Close the gear room on the side of a robot wrist. Measure from the first gear's axis at the joint face, x toward the tool, height outward.

Three gears of Ø54 stand in line at x 0, 51 and 102. Their teeth rise up to 5 mm above the joint, and the tallest screw head on their shafts 14 mm. The housing's joint face is bounded by R64 round the first axis and R52 round the last, joined by tangents; its inner edge lies 15 mm inside.

Twelve M5 threads are given: five at radius 56 round the first axis (90° to 270° in 45° steps), two at x 51, 50 mm either side, and five at radius 44 round the last (−90° to 90°).

The room is filled with grease through this part, and the joint is stuck with liquid gasket that must be broken for service. Outside there is hot grit and spray. Yearly need: 300.

The joint face settles the outline, 218 by 128 mm, so the work is in the depth. An A356 sand casting over a core gives the hollow without milling it from a thick block.

The room rises 19 mm above the joint, which clears the tallest screw head by 5 mm. A 9 mm roof brings the height to 28 mm and has enough metal for the M10×1 grease plug at x −34. Outside walls have 2° of draft, the room 4°, and the top edge is rounded at R17.

The core leaves a rim about 16 mm wide, with the screws near its middle. They sit in Ø9.5 counterbores with 14 mm of metal under each head, so the rim presses evenly on the gasket.

One M4 thread goes through the rim beyond the last gear. A screw driven through it pushes against the housing and breaks the joint open. Only the joint face, holes and seats are machined.

The part in FreeCAD (millimetres):

```python
"""Oblong cover. Height runs along y, and the joint face lies at y = 100, so y is the brief's height plus 100."""

import math
import FreeCAD as App
import Part
from FreeCAD import Vector

Y = Vector(0, 1, 0)
STOCK = 3  # machining allowance on castings
CLEARANCE = {3: 3.4, 4: 4.5, 5: 5.5, 6: 6.6, 8: 9, 10: 11, 12: 13.5, 16: 17.5, 20: 22}


def polar(r, angle):
    return r * math.cos(math.radians(angle)), r * math.sin(math.radians(angle))


COVER_Y = (100, 128)
COVER_R = (64, 52)
COVER_EDGE = 17
SPUR_MODULE = 1.5
SPUR_TEETH = 34
IDLER_X = SPUR_MODULE * SPUR_TEETH
LAST_X = 2 * IDLER_X
COVER_SEAT, COVER_PLUG_X, COVER_JACK = 114, -34, polar(46, -22)
COVER_SCREWS = [*(polar(56, a) for a in (90, 135, 180, 225, 270)), (IDLER_X, 50), (IDLER_X, -50), *((LAST_X + polar(44, a)[0], polar(44, a)[1])
    for a in (-90, -45, 0, 45, 90))]


def holes(points, d, depth, spot):
    """Holes from the points down along y. spot: (diameter, height) of the counterbore above the points."""
    tools = []
    for p in points:
        drill = Part.makeCylinder(d / 2, depth, p - Y * depth, Y)
        tools.append(drill.fuse(Part.makeCylinder(spot[0] / 2, spot[1], p, Y)))
    return tools


def belt(y, circles):
    """The outline at y of a belt round circles (x, z, r), listed anticlockwise."""
    normals = [math.degrees(math.atan2(b[1] - a[1], b[0] - a[0]) - math.acos((a[2] - b[2]) / math.dist(a[:2], b[:2])))
               for a, b in zip(circles, circles[1:] + circles[:1])]

    def rim(c, angle):
        u, v = polar(c[2], angle)
        return Vector(c[0] + u, y, c[1] + v)

    edges = []
    for k, circle in enumerate(circles):
        start, sweep = normals[k - 1], (normals[k] - normals[k - 1]) % 360
        edges.append(Part.Arc(*(rim(circle, start + sweep * f) for f in (0, 0.5, 1))).toShape())
        edges.append(Part.LineSegment(rim(circle, normals[k]), rim(circles[(k + 1) % len(circles)], normals[k])).toShape())
    return Part.Wire(edges)


def cover_outline(y, inset=0):
    return belt(y, [(0, 0, COVER_R[0] - inset), (LAST_X, 0, COVER_R[1] - inset)])


def prism(y, length, taper, edge, inset=0):
    """A drafted cover outline from y upwards, with its top edge rounded."""
    top = y + length
    draft = length * math.tan(math.radians(taper))
    body = Part.makeLoft([cover_outline(y, inset), cover_outline(top, inset + draft)], True, True)
    rim = [e for e in body.Edges if all(abs(v.Y - top) < 1e-4 for v in e.Vertexes)]
    return body.makeFillet(edge, rim)


def cover_skin():
    joint, top = COVER_Y
    return prism(joint - STOCK, top - joint + STOCK, 2, COVER_EDGE)


def cover_room():
    joint, top = COVER_Y
    return prism(joint - 2 * STOCK, top - joint + 2 * STOCK - 9, 4, 8, inset=16)


# joint face
joint_face = Part.makeBox(236, STOCK + 1, 146, Vector(45 - 236 / 2, COVER_Y[0] - STOCK - 1, -146 / 2))

# screws
screws = holes([Vector(x, COVER_SEAT, z) for x, z in COVER_SCREWS], CLEARANCE[5], COVER_SEAT - COVER_Y[0] + STOCK + 1,
               spot=(9.5, COVER_Y[1] - COVER_SEAT + 1))

# grease plug
grease_plug = holes([Vector(COVER_PLUG_X, COVER_Y[1] - 1.5, 0)], 10, 12, spot=(16, 2.5))

# jacking thread
jacking_thread = holes([Vector(LAST_X + COVER_JACK[0], COVER_SEAT, COVER_JACK[1])], 4, COVER_SEAT - COVER_Y[0] + 1,
                       spot=(5, COVER_Y[1] - COVER_SEAT + 1))

cover = cover_skin().cut(cover_room())
for tool in [joint_face, *screws, *grease_plug, *jacking_thread]:
    cover = cover.cut(tool)

result = cover
Part.show(result)
```
